Air moves this part, which carries a swing clamp's arm. From a cover at z = 0 it rises 26.3 mm in a 32 mm bore to a rim at z = 44.3 and passes a 16 mm neck. Air enters below at z = 2.5; the sliding seal must stay below z = 42.6. Inside stands a fixed 9.9 mm shaft up to z = 39. A ring 19.96 mm across and 14 long, centred at z = 7.5, is keyed by M5 set screws at 60, 180 and 300 degrees, and blocks push outward at 10 mm radius. A guide ring, 30 mm inside and 6.8 wide, covers those screws. The part also carries O-rings of 2.5 mm (piston) and 1.5 mm (buffer on top). The arm's 45 degree conical seat starts at z = 63, 15.9 mm across and 7.5 deep; its M8 screw reaches z = 57.3. Loads are 603 N at 50 mm from the axis and 5.9 N m. 3,000 a year.

Piston, rod and cone are one piece of C45, so no joint between them has to carry the arm's side load. It is turned in one chucking, bored from below, hardened, ground and hard chromed.

The piston is 18 mm high: 44.3 less 26.3 of travel. A nose 26 mm across and 3 mm high lands on the cover and leaves a ring of space facing the air inlet. A notch in it lets air under the seated nose.

The pocket is 20 mm across and 14.5 deep. Above it a 10.5 mm cavity clears the shaft and leaves 2.7 mm of wall, or 2.45 mm at the grinding relief over the piston. The seal groove ends at 15.9 mm, so it rises to 42.2, just short of the limit. It squeezes the cord by only 10%, to keep friction low.

The shank is turned to 15.9 mm, leaving room for chrome. The M8 thread is blind, with 8.8 mm of solid steel below it, so no air escapes.

The part in FreeCAD (millimetres):

```python
"""Piston rod."""

import math
import FreeCAD as App
import Part
from FreeCAD import Vector

BORE = 32
ROD_D = 16
STRAIGHT_STROKE = 12
SWING_STROKE = 14
STROKE = STRAIGHT_STROKE + SWING_STROKE
TRAVEL = STROKE + 0.3  # from stop to stop, inside the stroke's tolerance of +1.0 / 0
EDGE = 0.4
LEAD = 0.5  # lead-in of seats and spigots
M5 = 5
M8 = 8
M8_CORE = 6.8
DRILL_POINT = 140
BODY_H = 73
RECESS_DEPTH = 3.5
ROOF_Z = 57.3  # the roof's rim is the upper stop; BODY_H, ROOF_Z and FLOOR_Z count from the body's foot, 13 mm below the cover's face at z = 0
SPIGOT_H = 9.5
FLOOR_Z = RECESS_DEPTH + SPIGOT_H
PISTON_H = round(ROOF_Z - FLOOR_Z - TRAVEL, 1)
PISTON_D = BORE - 0.4
NOSE_D, NOSE_H = 26, 3  # lower stop, keeps the release port open
SHANK_D = ROD_D - 0.1  # leaves room for the chrome and the neck's anodising
ROD_RELIEF_D = SHANK_D - 0.5  # grinding relief, which also holds the neck O-ring
BALL_Z = 7.5
WEAR_GROOVE_D, WEAR_GROOVE_W = 30, 7
SEAL_GROOVE_D, SEAL_GROOVE_W, SEAL_GROOVE_Z = 27.5, 3.4, 12.5  # the sliding seal is squeezed 10%
CAVITY_D, CAVITY_DEPTH = 10.5, 40  # room for the cam shaft
ARM_GAP = 3  # under the retracted arm
CONE_Z = BODY_H + ARM_GAP - FLOOR_Z
CONE_ANGLE, CONE_H = 45, 7  # the screw wedges the arm on this cone at any angle; slackened, it lets go
CONE_SLOPE = math.tan(math.radians(CONE_ANGLE / 2))
ROD_L = CONE_Z + CONE_H
ROD_THREAD, ROD_DRILL = 15.5, 18
BALLS = 3
CARRIER_H = 14
POCKET_D, POCKET_DEPTH = 20, BALL_Z + CARRIER_H / 2
NOTCH_D = 3  # lets air under the piston's nose
RELIEF_W = 2
BALL_ANGLES = [360 / BALLS * k for k in range(BALLS)]
SET_SCREW_ANGLES = [a + 180 / BALLS for a in BALL_ANGLES]


def turned(points):
    """A solid turned about Z from (radius, z) points."""
    corners = [Vector(r, 0, z) for r, z in points]
    section = Part.Face(Part.makePolygon(corners + corners[:1]))
    return section.revolve(Vector(0, 0, 0), Vector(0, 0, 1), 360)


def ring(inner_d, outer_d, z, width):
    """A groove or a plain ring."""
    return turned([(inner_d / 2, z), (outer_d / 2, z), (outer_d / 2, z + width), (inner_d / 2, z + width)])


def drill_point(d):
    return d / 2 / math.tan(math.radians(DRILL_POINT / 2))


def tapped_hole(d, core, thread, depth, edge):
    """What countersink, tap and drill take out below z = 0."""
    return turned([(0, 0), (0, -depth - drill_point(core)), (core / 2, -depth), (core / 2, -thread),
                   (d / 2, -thread), (d / 2, -edge), (d / 2 + edge, 0)])


def radial_hole(d, angle, z):
    """A hole from the rod's axis outwards."""
    hole = Part.makeCylinder(d / 2, BORE / 2)
    hole.Placement = App.Placement(Vector(0, 0, z),
                                   App.Rotation(Vector(0, 0, 1), angle) * App.Rotation(Vector(0, 1, 0), 90))
    return hole


# Nose, piston, rod and the arm's cone
rod = turned([(0, 0), (NOSE_D / 2 - LEAD, 0), (NOSE_D / 2, LEAD), (NOSE_D / 2, NOSE_H),
              (PISTON_D / 2 - LEAD, NOSE_H), (PISTON_D / 2, NOSE_H + LEAD),
              (PISTON_D / 2, PISTON_H - LEAD), (PISTON_D / 2 - LEAD, PISTON_H),
              (SHANK_D / 2, PISTON_H), (SHANK_D / 2, CONE_Z), (SHANK_D / 2 - CONE_H * CONE_SLOPE, ROD_L), (0, ROD_L)])
# Grooves of the wear ring and the piston seal, and the grinding relief
rod = rod.cut(ring(WEAR_GROOVE_D, BORE, BALL_Z - WEAR_GROOVE_W / 2, WEAR_GROOVE_W))
rod = rod.cut(ring(SEAL_GROOVE_D, BORE, SEAL_GROOVE_Z, SEAL_GROOVE_W))
rod = rod.cut(ring(ROD_RELIEF_D, ROD_D, PISTON_H, RELIEF_W))
# Pocket of the ball carrier, and the cam shaft's room
rod = rod.cut(turned([(0, 0), (POCKET_D / 2 + LEAD, 0), (POCKET_D / 2, LEAD), (POCKET_D / 2, POCKET_DEPTH),
                      (CAVITY_D / 2, POCKET_DEPTH), (CAVITY_D / 2, CAVITY_DEPTH),
                      (0, CAVITY_DEPTH + drill_point(CAVITY_D))]))
rod = rod.cut(radial_hole(NOTCH_D, 0, 0))
# Threads of the set screws
for a in SET_SCREW_ANGLES:
    rod = rod.cut(radial_hole(M5, a, BALL_Z))
# The arm screw's thread is blind, so no air gets out
rod = rod.cut(tapped_hole(M8, M8_CORE, ROD_THREAD, ROD_DRILL, EDGE).translated(Vector(0, 0, ROD_L)))

result = rod
Part.show(result)
```
